A magnetic sensor head, 13 mm high, has to sit 0.2 mm from the tips of a toothed wheel 77.4 mm across, whose teeth lie 4 to 14 mm from a cast wall; this part carries the head and lets a fitter set that gap. The wall has two M4 threads, 26 mm each side of the middle and 61 mm above the shaft's axis, and the head is held by two M3 x 16 screws through its full height, 9.5 mm each side and 52 mm above the axis. A cover leaves a radius of 88 mm free, and 1,000 are needed a year.

A gap of 0.2 mm can't be left to the sum of casting, bearing and wheel tolerances, so the plate must move toward the wheel and then lock. Its two M4 holes are slots, 4.5 mm wide with 3 mm of travel, that run in the head's direction.

The plate is 4 mm thick. That lifts the head level with the teeth, and it gives the M3 screws 3 mm of thread, or six turns. It measures 70 x 30 mm, and its inner edge lies 43 mm from the axis, about 4 mm clear of the wheel. The outer corners are rounded to 6 mm and stay inside the cover.

A flat outline with holes is quick to cut by laser from S235. The two M3 holes are tapped afterwards, and zinc keeps off rust.

The model, in build123d:

```python
"""Sensor plate. Slots set the head's gap to the wheel."""

from build123d import *

CLEARANCE = {3: 3.4, 4: 4.5, 5: 5.5, 6: 6.6, 10: 11}
READER_SCREWS = [(-9.5, 52), (9.5, 52)]
SENSOR_PLATE_W, SENSOR_PLATE_IN, SENSOR_PLATE_OUT, SENSOR_PLATE_T, SENSOR_TRAVEL = 70, 43, 73, 4, 3
SENSOR_SCREWS = [(-26, 61), (26, 61)]


def outline(corners, plane=Plane.XY):
    """A sketch through corners (x, y), or (x, y, radius) where they are rounded."""
    anticlockwise = sum(a[0] * b[1] - b[0] * a[1] for a, b in zip(corners, corners[1:] + corners[:1])) > 0
    with BuildSketch(plane) as sketch:
        Polygon(*[c[:2] for c in corners[:: 1 if anticlockwise else -1]], align=None)
        for x, y, radius in (c for c in corners if len(c) == 3):
            fillet(sketch.vertices().sort_by_distance((x, y, 0))[0], radius)
    return sketch.sketch


def sensor_plate_outline():
    return mirrored_across([(SENSOR_PLATE_W / 2, SENSOR_PLATE_IN, 3), (SENSOR_PLATE_W / 2, SENSOR_PLATE_OUT, 6)])


def mirrored_across(corners):
    return corners + [(-c[0], *c[1:]) for c in reversed(corners)]


with BuildPart() as plate:
    with BuildSketch():
        add(outline(sensor_plate_outline()))
        with Locations(*SENSOR_SCREWS):
            SlotCenterToCenter(SENSOR_TRAVEL, CLEARANCE[4], 90, mode=Mode.SUBTRACT)
        with Locations(*READER_SCREWS):
            Circle(1.5, mode=Mode.SUBTRACT)
    extrude(amount=SENSOR_PLATE_T)

result = plate.part
```
